Beginners will fly this toy quadcopter into walls. Each rotor needs a bumper that keeps a wall off its blades, whether the wall is met square to the arm or at 45° to it. Datum: rotor axis, x outboard along the arm, ground z 0, mm.

It sits on a flat deck at z 34, on two 1.9 pins, 3.3 high, at radius 6.5 and ±71°, and is held by one 1.4 x 5 screw at (6.5, 0). The gear hub, 5.2 across, rises on the axis, and the propeller's sleeve starts at z 39.5. The blades sweep a radius of 63.4. Their lowest edge is at z 45.9 near radius 20 and z 51 at the tip. Stay within radius 90 for the carton. Keep it very light, as four are carried, and let it spring back. It is also sold as a spare: 400,000 a year go on new craft alone.

A bumper that must spring back and be cheap as a spare suggests moulded polypropylene.

Only the outer side meets walls, so the rim is an arc from -71° to +71°, which covers a wall at 45° to either side. At radius 71.3 and 3.2 wide, its inner edge clears the blades by about 6.

Three spokes start low at the deck, pass some 8 mm or more under the blades and curve up only near the rim. The rim still ends below the blade tips: it stops walls, not fingers from above. About 1.5 N upward on it should bring a spoke to the blade, to be tested.

To save weight, the bars are cored from below outside radius 27, leaving 0.72 walls, and are rounded on top.

The hub is a C, 4 high, open toward the arm and clear of the gear's hub. Two holes take the pins, and a sunk hole takes the screw.

CAD program (FreeCAD, mm):

```python
"""Guard."""

import math
import FreeCAD as App
import Part
from FreeCAD import Vector

DRAFT = 0.7
DECK = 34
SCREW_D = 1.4
PROP_TOP = 55
GUARD_R, GUARD_SPAN, BAR_W, BAR_H, BAR_ROUND = 71.3, 71, 3.2, 3, 1.4  # GUARD_SPAN: degrees to each side
BAR_WALL, BAR_SOLID = 0.72, 27  # the bars are cored from below outside this radius
GUARD_PADS, GUARD_PAD_D = [(17, 0), (GUARD_R, 0), (GUARD_R, 64), (GUARD_R, -64)], 1.5  # radius and degrees of the small pads on the bars
GUARD_BLENDS = (4.5, 4.5)  # inside and outside corners of the rim
SPOKE = ((5, 35.7), (48, 37.4), (76, 49.8))  # (r, z): straight, then an arc
GUARD_HUB_R, GUARD_HUB_H, GUARD_CUT, GUARD_PIN_R, GUARD_PIN_D, GUARD_FLOOR = (4.2, 8.8), 4, -6.2, 6.5, 2, 1.3

Z = Vector(0, 0, 1)


def polar(r, angle, across=0):
    c, s = math.cos(math.radians(angle)), math.sin(math.radians(angle))
    return Vector(r * c - across * s, r * s + across * c, 0)


GUARD_PINS = [polar(GUARD_PIN_R, a) for a in (-GUARD_SPAN, GUARD_SPAN)]


def line(a, b):
    return Part.LineSegment(a, b).toShape()


def arc(a, b, c):
    return Part.Arc(a, b, c).toShape()


def peg(at, d, tip, root):
    """A boss, pin or core pin along z: d across at its tip, wider toward its root."""
    wide = d + 2 * abs(root - tip) * math.tan(math.radians(DRAFT))
    return Part.makeCone(d / 2, wide / 2, abs(root - tip), at + Z * tip, Vector(0, 0, root - tip))


def spoke_line():
    """The middle line of a guard's spoke, in the (r, z) plane: its points, its upward normal, and the arc's centre and radius."""
    a, b, c = [Vector(r, 0, z) for r, z in SPOKE]
    length = (b - a).Length
    up = Vector(-(b.z - a.z) / length, 0, (b.x - a.x) / length)
    chord = c - b
    radius = chord.Length ** 2 / (2 * chord.dot(up))
    return a, b, c, up, b + up * radius, radius


def spoke_z(r):
    """The height of the bars' middle at radius r."""
    a, b, c, up, centre, radius = spoke_line()
    if r < b.x:
        return a.z + (r - a.x) * (b.z - a.z) / (b.x - a.x)
    return centre.z - math.sqrt(radius ** 2 - (r - centre.x) ** 2)


def guard_dish(depth=0):
    """The shallow dish out of which the bars are cut, lowered by depth."""
    a, b, c, up, centre, radius = spoke_line()
    middle = (b - centre) + (c - centre)
    sides = []
    for d in (-BAR_H / 2, BAR_H / 2):
        sides.append((
            a + up * d,
            b + up * d,
            centre + middle * ((radius - d) / middle.Length),
            centre + (c - centre) * ((radius - d) / radius),
        ))
    low, top = sides
    profile = Part.Face(Part.Wire([
        line(low[0], low[1]),
        arc(low[1], low[2], low[3]),
        line(low[3], top[3]),
        arc(top[3], top[2], top[1]),
        line(top[1], top[0]),
        line(top[0], low[0]),
    ]))
    dish = profile.translated(Vector(0, 0, -depth)).revolve(Vector(0, 0, 0), Z, 360)
    return dish.rotated(Vector(0, 0, 0), Z, 180)


def blend(rim, half, across, r):
    """The arc between a spoke's side and a rim circle, for a spoke along x: points on the side, midway and on the rim."""
    centre = Vector(math.sqrt((rim - r) ** 2 - across ** 2), across, 0)
    on_side = Vector(centre.x, half, 0)
    on_rim = centre * (rim / (rim - r))
    middle = (on_side - centre) + (on_rim - centre)
    return on_side, centre + middle * (r / middle.Length), on_rim


def guard_plan(inset=0):
    """Rim and spokes seen from above; with an inset, the channel under them."""
    half, root = BAR_W / 2 - inset, BAR_SOLID if inset else GUARD_PIN_R
    r_in, r_out = GUARD_BLENDS[0] + inset, GUARD_BLENDS[1] - inset
    inside = blend(GUARD_R - half, half, half + r_in, r_in)
    outside = blend(GUARD_R + half, half, half - r_out, r_out)
    edges = []
    for angle in (GUARD_SPAN, 0, -GUARD_SPAN):
        left = [polar(p.x, angle, p.y) for p in (outside if angle == GUARD_SPAN else inside)]
        right = [polar(p.x, angle, -p.y) for p in (outside if angle == -GUARD_SPAN else inside)]
        end_left = polar(root + half, angle, half)
        end_right = polar(root + half, angle, -half)
        edges += [
            arc(left[2], left[1], left[0]),
            line(left[0], end_left),
            arc(end_left, polar(root, angle), end_right),
            line(end_right, right[0]),
            arc(right[0], right[1], right[2]),
        ]
        if angle > -GUARD_SPAN:  # inner side of the rim, on to the next spoke
            following = polar(inside[2].x, angle - GUARD_SPAN, inside[2].y)
            edges.append(arc(right[2], polar(GUARD_R - half, angle - GUARD_SPAN / 2), following))
    first = polar(outside[2].x, GUARD_SPAN, outside[2].y)
    last = polar(outside[2].x, -GUARD_SPAN, -outside[2].y)
    edges.append(arc(last, polar(GUARD_R + half, 0), first))
    return Part.Face(Part.Wire(edges))


def middle_normal(face):
    u0, u1, v0, v1 = face.ParameterRange
    return face.normalAt((u0 + u1) / 2, (v0 + v1) / 2)


def guard_bars(inset=0):
    """Rim and spokes, rounded on top; with an inset, the channel under them."""
    plan = guard_plan(inset).translated(Z * (DECK - 1))
    bars = plan.extrude(Z * (PROP_TOP - DECK + 1))
    bars = bars.common(guard_dish(inset * 1.15)).removeSplitter()
    tops = [face for face in bars.Faces if middle_normal(face).z > 0.5]
    sides = [edge for face in bars.Faces if abs(middle_normal(face).z) < 0.01 for edge in face.Edges]
    rims = [edge for face in tops for edge in face.Edges if any(edge.isSame(side) for side in sides)]
    return bars.makeFillet(BAR_ROUND - inset, rims)


def arc_slot(r, start, end, width):
    """A slot along an arc about the origin, between two angles."""
    half = width / 2
    over = half if end > start else -half
    mid = (start + end) / 2
    return Part.Face(Part.Wire([
        arc(polar(r - half, start), polar(r - half, mid), polar(r - half, end)),
        arc(polar(r - half, end), polar(r, end, over), polar(r + half, end)),
        arc(polar(r + half, end), polar(r + half, mid), polar(r + half, start)),
        arc(polar(r + half, start), polar(r, start, -over), polar(r - half, start)),
    ]))


inner, outer = GUARD_HUB_R
guard = guard_bars()
for r, angle in GUARD_PADS:
    tip = spoke_z(r) + BAR_H / 2 + (0.45 if r == GUARD_R else 0.15)
    guard = guard.fuse(peg(polar(r, angle), GUARD_PAD_D, tip, spoke_z(r)))
guard = guard.removeSplitter()
guard = guard.cut(guard_bars(BAR_WALL)).removeSplitter()

top = DECK + GUARD_HUB_H
lean = GUARD_HUB_H * math.tan(math.radians(DRAFT))
ring = Part.Face(Part.makePolygon([
    Vector(-inner, 0, DECK),
    Vector(-outer, 0, DECK),
    Vector(-outer + lean, 0, top),
    Vector(-inner - lean, 0, top),
    Vector(-inner, 0, DECK),
]))
hub = ring.revolve(Vector(0, 0, 0), Z, 360)
# open toward the arm, so that it passes the gear's hub
flat = Part.Face(Part.makePolygon([
    Vector(-2 * outer, -2 * outer, DECK),
    Vector(GUARD_CUT, -2 * outer, DECK),
    Vector(GUARD_CUT + lean, -2 * outer, top),
    Vector(-2 * outer, -2 * outer, top),
    Vector(-2 * outer, -2 * outer, DECK),
])).extrude(Vector(0, 4 * outer, 0))
gap = Part.Face(Part.makePolygon([
    Vector(-2 * outer, -3.2, DECK),
    Vector(-2 * outer, 3.2, DECK),
    Vector(-2 * outer, 3.2 + lean, top),
    Vector(-2 * outer, -3.2 - lean, top),
    Vector(-2 * outer, -3.2, DECK),
])).extrude(Vector(2 * outer, 0, 0))
hub = hub.cut(flat).cut(gap).removeSplitter()
hub = hub.makeFillet(0.45, [e for e in hub.Edges if e.CenterOfMass.z > top - 0.01])
for side in (1, -1):  # cored from below
    for start, end in ((33, 40), (102, 130)):
        slot = arc_slot(GUARD_PIN_R, side * start, side * end, 2.8).translated(Z * DECK)
        hub = hub.cut(slot.extrude(Z * (GUARD_HUB_H - 1.1)))
guard = guard.fuse(hub).removeSplitter()

for pin in GUARD_PINS:
    guard = guard.cut(peg(pin, GUARD_PIN_D, DECK + GUARD_HUB_H, DECK))
screw = Vector(GUARD_PIN_R, 0, 0)
guard = guard.cut(peg(screw, SCREW_D + 0.2, DECK, DECK + GUARD_FLOOR))
guard = guard.cut(peg(screw, 2.95, DECK + GUARD_FLOOR, DECK + GUARD_HUB_H))

result = guard.removeSplitter()
Part.show(result)
```
